The frame of a 0.75 kW conveyor motor holds the steel stator, 110.1 mm across, against 10 Nm and gives off about 300 W to air that a fan blows forward from a round-cornered 134 mm square mouth behind it. From its front end, the stator lies at 7.5 to 102.5 mm; shields centre 4 mm deep on 108.5 mm at the front and on 110 mm at the rear end, at 120 mm, and four M5 rods on a 130 mm circle, at 45 degrees, clamp them. Above, a terminal box needs an 81 x 65 mm flat, 68 mm over the axis and centred at 77 mm, with M5 threads on 64 x 48 mm and a passage for the leads at 107 mm; dust and hosing must stay out of all 5,000 a year. One side carries a nameplate on two M2.5 screws, 41 mm apart and 65 mm from the axis. Feet can be bolted to both sides and below, on M5 threads on 65 x 65 mm, 62 mm from the axis at the sides and 60.5 mm below.

Heat decides this part, so it is die cast in A380, which allows thin fins in one piece with the shell. They are 1.6 mm thick at the tips and on the sides stand 7 to 14 mm out of the shell, inside the fan's air stream. On each side they are parallel and drafted, so one die slide can draw off them.

The 110 mm bore is 0.1 mm smaller than the stator, and the frame is shrunk on as far as a step at 7.5 mm. Aluminium grows about 0.01 mm per metre and kelvin more than steel, so the grip is gone after 0.1 / (110 x 0.00001) = 91 K. A 3 mm hole therefore takes a pin that stops the stator from turning when hot.

The shell is 3 mm thick and widens to a 120 mm rim at each end, where the shields are clamped. The outer fins leave the rods free. An 11 x 34 mm window lets the leads out behind the stator.

The part in FreeCAD (millimetres):

```python
"""Frame, with its front end at z = 0 and Y up. Values named ..._X count from the gearbox's front face, 141 mm before that end."""

import math

import FreeCAD as App
import Part
from FreeCAD import Vector

DRAFT = 1
PITCH = {2.5: 0.45, 4: 0.7, 5: 0.8, 6: 1, 10: 1, 12: 1.5, 25: 1.5}


def polar(radius, angle, centre=(0, 0)):
    return centre[0] + radius * math.cos(math.radians(angle)), centre[1] + radius * math.sin(math.radians(angle))


def corners(x, y):
    return [(-x, -y), (x, -y), (x, y), (-x, y)]


STATOR_PIN = 3
FRAME_X = 141
FRAME_L = 120
REAR_X = FRAME_X + FRAME_L
FRAME_BORE, STOP_BORE, SHELL_R = 110, 108.5, 58  # the stator seats on the step between the two bores
RIM_R, RIM_W, RIM_RAMP = 60, 3, 12  # the shell thickens to a rim at each end
SIDE_TIPS, TOP_TIPS, FIN_T, FIN_H = (65, 69), (63, 67), 1.6, 20  # tips end at a flat or a radius
SIDE_FINS, TOP_FINS = [9.1 * (k - 4.5) for k in range(10)], [9.3 * (k - 4) for k in range(9)]
SKIRT_TIP = 57  # the outer fins below, which leave only the tips of the foot bosses free
FOOT_TOPS, FOOT_AT, FOOT_D, FOOT_THREAD = {0: 62, 180: 62, 270: 60.5}, corners(32.5, 32.5), 10, 10
PLATE_UP = SIDE_FINS[5]
PLATE_SEAT = SIDE_TIPS[0]
PLATE_SCREWS = (-20.5, 20.5)
PLATE_THREAD = 5.5
BOX_X, PAD_TOP, PAD_SIZE, PAD_WALL, CORNER_R, PAD_THREAD = 218, 68, (81, 65), 4, 5.5, 12.5
COLUMN_W, GASKET_W, BOX_FOOT_R = 13.5, 3.5, 5  # four bare feet inside the gasket seat the box on the frame and carry the earth bond
BOX_SCREWS = corners(*[side / 2 - GASKET_W - BOX_FOOT_R for side in PAD_SIZE])
LEAD_X = 248
LEAD_WINDOW = (11, 34)
CORE_X = 148.5


def revolved(points):
    """A solid about Z from (radius, z) points."""
    section = Part.makePolygon([Vector(r, 0, z) for r, z in points + points[:1]])
    return Part.Face(section).revolve(Vector(0, 0, 0), Vector(0, 0, -1), 360)


def tapped(d, depth):
    """A blind tapped hole down from z = 0, with the drill's run-out and point."""
    core, drilled = (d - PITCH[d]) / 2, depth + 1.5 * PITCH[d]
    return revolved([(0, 0), (0, -drilled - 0.6 * core), (core, -drilled), (core, -depth), (d / 2, -depth), (d / 2, 0)])


def frame_side(angle, out):
    """The plane that faces outward on one side of the frame, at its middle; its y runs along the axis."""
    turn = App.Rotation(Vector(*polar(1, angle + 90), 0), Vector(0, 0, 1), Vector(*polar(1, angle), 0))
    return App.Placement(Vector(*polar(out, angle), FRAME_L / 2), turn)


def placed(shape, plane, x=0, y=0, z=0):
    """A copy of the shape at a point of the plane."""
    return shape.transformed((plane * App.Placement(Vector(x, y, z), App.Rotation())).toMatrix())


FOOT_PLANES = [frame_side(angle, top) for angle, top in FOOT_TOPS.items()]
PAD_PLANE = App.Placement(
    Vector(0, PAD_TOP, BOX_X - FRAME_X),
    App.Rotation(Vector(0, 0, 1), Vector(1, 0, 0), Vector(0, 1, 0)),
)


def outline(points, z):
    """A closed wire at height z from right-angled corners, given as (x, y, radius)."""
    tips = [Vector(x, y, z) for x, y, _ in points]
    count = len(tips)
    arcs = []
    for k, tip in enumerate(tips):
        radius = points[k][2]
        back = (tips[k - 1] - tip).normalize()
        ahead = (tips[(k + 1) % count] - tip).normalize()
        middle = tip + (back + ahead) * (radius * (1 - math.sqrt(0.5)))
        arcs.append((tip + back * radius, middle, tip + ahead * radius))
    edges = []
    for k, arc in enumerate(arcs):
        edges.append(Part.Arc(*arc).toShape())
        edges.append(Part.LineSegment(arc[2], arcs[(k + 1) % count][0]).toShape())
    return Part.Wire(edges)


def rounded_rectangle(size, radius, grow=0):
    """The corners of a rounded rectangle, offset outward by grow."""
    return [(x, y, radius + grow) for x, y in corners(size[0] / 2 + grow, size[1] / 2 + grow)]


def inside_rim(size, wall, column=COLUMN_W, grow=0):
    """The opening of a rim that has a screw boss in each corner, offset outward by grow."""
    x_out, y_out = [side / 2 - wall + grow for side in size]
    x_in, y_in = [side / 2 - column + grow for side in size]
    tip, root = 1.5 + grow, min(column - CORNER_R, CORNER_R) - grow
    return [
        (x_out, y_in, tip), (x_in, y_in, root), (x_in, y_out, tip),
        (-x_in, y_out, tip), (-x_in, y_in, root), (-x_out, y_in, tip),
        (-x_out, -y_in, tip), (-x_in, -y_in, root), (-x_in, -y_out, tip),
        (x_in, -y_out, tip), (x_in, -y_in, root), (x_out, -y_in, tip),
    ]


def drafted(top, bottom, depth):
    """A solid from the top outline at z = 0 down to the bottom outline."""
    return Part.makeLoft([outline(top, 0), outline(bottom, -depth)], True, True)


def frame_body():
    slope = FIN_H * math.tan(math.radians(2))

    x, z = FIN_T / 2, (FRAME_L - 3) / 2
    fin = Part.makeWedge(-x, 0, -z, -z - slope, -x - slope, x, FIN_H, z, z + slope, x + slope)
    fin = fin.rotated(Vector(0, 0, 0), Vector(1, 0, 0), -90)
    fin = fin.makeFillet(2.5, [e for e in fin.Edges if e.CenterOfMass.z > -0.01 and e.Length < 2 * FIN_T])

    foot = Part.makeCone(FOOT_D / 2 + 0.5, FOOT_D / 2, FIN_H, Vector(0, 0, -FIN_H))
    foot = foot.makeFillet(0.8, [e for e in foot.Edges if e.CenterOfMass.z > -0.01])

    well = drafted(inside_rim(PAD_SIZE, PAD_WALL), inside_rim(PAD_SIZE, PAD_WALL, grow=-slope), FIN_H)
    well = placed(well, PAD_PLANE).cut(Part.makeCylinder(SHELL_R, FRAME_L))
    window = drafted(rounded_rectangle(LEAD_WINDOW, 3), rounded_rectangle(LEAD_WINDOW, 3, -slope), FIN_H)
    well = well.fuse(placed(window, PAD_PLANE, LEAD_X - BOX_X))

    body = revolved([
        (0, 0), (RIM_R, 0), (RIM_R, RIM_W), (SHELL_R, RIM_W + RIM_RAMP),
        (SHELL_R, FRAME_L - RIM_W - RIM_RAMP), (RIM_R, FRAME_L - RIM_W), (RIM_R, FRAME_L), (0, FRAME_L),
    ])
    parts = []
    for angle, row in zip(range(0, 360, 90), (SIDE_FINS, TOP_FINS, SIDE_FINS, SIDE_FINS[1:-1])):
        flat, radius = TOP_TIPS if angle % 180 else SIDE_TIPS
        for c in row:
            parts.append(placed(fin, frame_side(angle, 0), c, 0, min(flat, math.sqrt(radius**2 - c**2))))
    for c in (SIDE_FINS[0], SIDE_FINS[-1]):
        parts.append(placed(fin, frame_side(270, SKIRT_TIP), c))
    for plane in FOOT_PLANES:
        parts += [placed(foot, plane, x, y) for x, y in FOOT_AT]
    boss = Part.makeCone(3.8, 3.5, 9, Vector(0, 0, -9))
    parts += [placed(boss, frame_side(180, PLATE_SEAT), -PLATE_UP, z) for z in PLATE_SCREWS]
    pad_h = FIN_H + 2
    pad = drafted(
        rounded_rectangle(PAD_SIZE, CORNER_R),
        rounded_rectangle(PAD_SIZE, CORNER_R, pad_h * math.tan(math.radians(DRAFT))),
        pad_h,
    )
    parts.append(placed(pad, PAD_PLANE))
    return body.multiFuse(parts).removeSplitter().cut(well).removeSplitter()


frame = frame_body()
bore_l = REAR_X - CORE_X
frame = frame.cut(Part.makeCylinder(STOP_BORE / 2, FRAME_L))
frame = frame.cut(Part.makeCylinder(FRAME_BORE / 2, bore_l, Vector(0, 0, FRAME_L - bore_l)))

holes = []
for plane in FOOT_PLANES:
    holes += [placed(tapped(5, FOOT_THREAD), plane, x, y) for x, y in FOOT_AT]
holes += [placed(tapped(2.5, PLATE_THREAD), frame_side(180, PLATE_SEAT), -PLATE_UP, z) for z in PLATE_SCREWS]
holes += [placed(tapped(5, PAD_THREAD), PAD_PLANE, x, y) for x, y in BOX_SCREWS]
holes.append(placed(Part.makeCylinder(STATOR_PIN / 2, FIN_H, Vector(0, 0, -FIN_H)), PAD_PLANE))

result = frame.cut(holes).removeSplitter()
Part.show(result)
```
